The hand of our wafer robot turns on this hub, 75 degrees each way against the upper link. A 3M belt, 6 wide, holds its heading from a 30-tooth pulley at the elbow, at half the speed. It carries no drive torque, but play shows at the wafer, 148 mm out.

Heights start 1 mm below the belt. Two 71802 bearings (outside 24, width 5) lie at 8 to 13 and 19 to 24. The hand's plate sits at 30, with a 23.95 spigot that reaches down to 24 and four 3.4 holes on radius 16. The elbow's pulley guides the belt from below.

A 4 mm bundle of hoses and wires winds off a spool at the elbow, at radius 13.5 to its middle, onto this hub from height 12.5. It must keep its length, then rise into the plate 17 from the axis, midway between two of the plate's screw holes. Up to height 19, stay within radius 30; above, within 20.2. Twenty a year.

The hub is pulley, bearing housing and hose drum in one. It is turned from 6061, with the 24 mm bore for both bearings cut in one chucking; teeth and hose slot are milled.

Half speed from 30 teeth means 60. Their grooves are cut without backlash, since play at the belt's radius of 28.6 would grow fivefold at the wafer. A 58.5 flange above the teeth guides the belt on the side that the other pulley leaves open.

The flange's top is also the shelf for the bundle. The drum above it is 50 across, so a 4 mm bundle lies at radius 27, twice the spool's 13.5. It winds on as fast as it winds off, and keeps its length. A curved slot 5 wide leads it inward from the drum without a kink.

A ledge at 8 carries the bearings' outer rings. The neck is 40 across, with four M3 threads for the plate.

The part in build123d (millimetres):

```python
"""Wrist hub. Above its flange it is the loom's drum."""

from functools import cache
from math import acos, atan2, cos, degrees, dist, pi, radians, sin
from build123d import *

PITCH = {2: 0.4, 2.5: 0.45, 3: 0.5, 4: 0.7, 5: 0.8, 6: 1, 8: 1.25, 10: 1.5, 12: 1.75}
BEARINGS = {"608": (8, 22, 7), "688": (8, 16, 5), "6001": (12, 28, 8), "7007": (35, 62, 14), "71802": (15, 24, 5), "71804": (20, 32, 7)}
BELT_PITCH = 3
BELT_LINE = {3: 0.38, 5: 0.57}
TOOTH_GAP = {3: (1.78, 1.2, 8, 0.25), 5: (3.09, 2.16, 7, 0.48)}
TOOTH_L = 7.4
LEAD_IN = 0.5


def polar(r, angle):
    return r * cos(radians(angle)), r * sin(radians(angle))


def angle_to(a, b):
    return degrees(atan2(b[1] - a[1], b[0] - a[0]))


def circle_of(r, count, start=0, centre=(0, 0)):
    return [(centre[0] + u, centre[1] + v) for u, v in (polar(r, start + k * 360 / count) for k in range(count))]


BIG_TEETH, SMALL_TEETH, UPPER_BELT_Z = 60, 30, 858
BIG_FLANGE_D = 58.5
ARM_BUNDLE = 4  # two hoses and five wires
WRAP_R = 13.5  # the loom winds off the elbow's spool on this radius and onto the wrist's hub on twice this, as the belt does: it keeps its length and never twists
ELBOW_DRUM, WRIST_DRUM = (2 * r - ARM_BUNDLE for r in (WRAP_R, WRAP_R * BIG_TEETH / SMALL_TEETH))
DRUM_Z, DRUM_TOP, LOOM_SLOT_W = 870.5, 876.5, 5
WRIST_SLOT = (WRIST_DRUM, 35, 12, 103)
RACE_OUT = 21.5
WRIST_BEARING_Z = 866
WRIST_HUB_D = 40
WRIST_HUB_SCREWS = circle_of(16, 4, 45)
WRIST_HUB_TOP = 888
ADD, CUT = Mode.ADD, Mode.SUBTRACT
WAYS = {"+X": (1, 0, 0), "-X": (-1, 0, 0), "+Y": (0, 1, 0), "-Y": (0, -1, 0), "+Z": (0, 0, 1), "-Z": (0, 0, -1)}


def plane(axis, level):
    """The sketch plane across an axis: (x, y) across Z, (x, z) across Y, (y, z) across X."""
    return {"X": Plane.YZ.offset(level), "Y": Plane.XZ.offset(-level), "Z": Plane.XY.offset(level)}[axis]


def spot(point, level, axis):
    u, v = point
    return {"X": (level, u, v), "Y": (u, level, v), "Z": (u, v, level)}[axis]


def shifted(points, by):
    return [(u + by[0], v + by[1]) for u, v in points]


def outline(corners):
    """A sketch through corners (u, v) or (u, v, radius)."""
    with BuildSketch() as sketch:
        with BuildLine():
            Polyline(*(c[:2] for c in corners), close=True)
        make_face()
        for corner in corners:
            if len(corner) > 2:
                fillet(sketch.vertices().sort_by_distance((*corner[:2], 0))[0], corner[2])
    return sketch.sketch


def wrapped(*wheels):
    """Arcs and tangents, anticlockwise round circles (centre, radius); a negative radius presses in from outside."""
    pairs = list(zip(wheels, wheels[1:] + wheels[:1]))
    normals = [angle_to(a, b) - degrees(acos((ra - rb) / dist(a, b))) for (a, ra), (b, rb) in pairs]
    with BuildSketch() as sketch:
        with BuildLine():
            for ((a, ra), (b, rb)), meets, leaves in zip(pairs, normals[-1:] + normals, normals):
                sweep = (leaves - meets) % (360 if ra > 0 else -360)
                arc = ThreePointArc(*shifted([polar(ra, meets + k * sweep / 2) for k in range(3)], a))
                Line(arc @ 1, *shifted([polar(rb, leaves)], b))
        make_face()
    return sketch.sketch


def pear(r0, r1, end):
    return wrapped(((0, 0), r0), (end, r1))


def pad(sketch, a, b, axis="Z", mode=ADD):
    extrude(plane(axis, min(a, b)) * sketch, abs(b - a), dir=WAYS["+" + axis], mode=mode)


def arc_slot(r, middle, half, w, a, b, mode=CUT, centre=(0, 0)):
    """About an upright axis; half is the angle from its middle to the centre of each round end."""
    with BuildSketch() as sketch:
        with BuildLine(mode=Mode.PRIVATE):
            arc = CenterArc(centre, r, middle - half, 2 * half)
        SlotArc(arc, w)
    pad(sketch.sketch, a, b, mode=mode)


@cache
def hole_form(*profile):
    with BuildPart() as form:
        turned([(0, 0), *((d / 2, depth) for d, depth in profile), (0, profile[-1][1])])
    return form.part


def formed_holes(points, face, back, axis, *profile):
    """Holes from face toward back, by their corners (diameter, depth)."""
    form = hole_form(*profile)
    with Locations(*on(points, face, ("+" if back > face else "-") + axis)):
        add(form, mode=CUT)


def tapped(points, m, mouth, end, axis="Z"):
    """Blind threads from mouth to end, drilled two pitches deeper."""
    depth, core = abs(end - mouth), m - PITCH[m]
    formed_holes(points, mouth, end, axis, (m, 0), (m, depth), (core, depth), (core, depth + 2 * PITCH[m]))


def on(points, level, way="+Z"):
    """Places at points of a face, with their z along way."""
    turn = Plane((0, 0, 0), x_dir=WAYS["+Y" if way[1] == "X" else "+X"], z_dir=WAYS[way]).location
    return [Pos(*spot(p, level, way[1])) * turn for p in points]


def turned(profile, mode=ADD):
    """Revolves corners (radius, z) about z."""
    revolve(Plane.XZ * outline(profile), Axis.Z, mode=mode)


def stepped(start, *steps, mode=ADD):
    """A shaft or bore along z from start; each step is (diameter, where it ends)."""
    levels = [start, *(z for _, z in steps)]
    turned([(0, start), *((d / 2, z) for (d, b), a in zip(steps, levels) for z in (a, b)), (0, levels[-1])], mode)


def tip_r(teeth, pitch=BELT_PITCH):
    return teeth * pitch / pi / 2 - BELT_LINE[pitch]


@cache
def tooth_ring(teeth, pitch):
    """All that lies outside a pulley's teeth."""
    width, depth, flank, nose = TOOTH_GAP[pitch]
    root, tip = width / 2, tip_r(teeth, pitch)
    gap = pear(root, root + depth * sin(radians(flank)), (depth, 0))
    with BuildSketch() as wheel:
        Circle(tip)
        with PolarLocations(tip - depth + root, teeth, 180 / teeth):
            add(gap, mode=CUT)
        fillet([v for edge in wheel.edges().filter_by(GeomType.LINE) for v in edge.vertices() if Vector(v).length > tip - 0.001], nose)
    with BuildSketch() as ring:
        Circle(tip + 0.2)
        add(wheel.sketch, mode=CUT)
    return ring.sketch


def tooth_gaps(teeth, a, b, pitch=BELT_PITCH):
    pad(tooth_ring(teeth, pitch), a, b, mode=CUT)


def lead_ins(piece, *circles, size=LEAD_IN):
    """Chamfers the round edges (diameter, z)."""
    chamfer([edge for edge in piece.edges().filter_by(GeomType.CIRCLE) if any(dist((2 * edge.radius, edge.arc_center.Z), circle) < 0.002 for circle in circles)], size)


def slot_centre(drum, start, nose, _):
    return polar(drum / 2 - nose, start)


def loom_slot(slot, a, b):
    """Leaves a drum on its tangent, and leads the loom inward."""
    _, start, nose, sweep = slot
    arc_slot(nose + LOOM_SLOT_W / 2, start + sweep / 2, abs(sweep) / 2, LOOM_SLOT_W, a, b, centre=slot_centre(*slot))


def toothed_hub(teeth, d, seat, top, screws, flange=(), pitch=BELT_PITCH, face=TOOTH_L, bore=RACE_OUT):
    """The belt is guided from above here, and from below at its other pulley."""
    with BuildPart() as piece:
        stepped(0, (2 * tip_r(teeth, pitch), face), *flange, (d, top))
        stepped(0, (bore, seat), (BEARINGS["71802"][1], top), mode=CUT)
        lead_ins(piece, (BEARINGS["71802"][1], top))
        tapped(screws, 3, top, top - 9)
        tooth_gaps(teeth, 0, face, pitch)
    return piece.part


floor, drum, top = (z - UPPER_BELT_Z for z in (DRUM_Z, DRUM_TOP, WRIST_HUB_TOP))
with BuildPart() as piece:
    add(toothed_hub(BIG_TEETH, WRIST_HUB_D, WRIST_BEARING_Z - UPPER_BELT_Z, top, WRIST_HUB_SCREWS, [(BIG_FLANGE_D, floor), (WRIST_DRUM, drum)]))
    loom_slot(WRIST_SLOT, floor, top)

result = piece.part
```
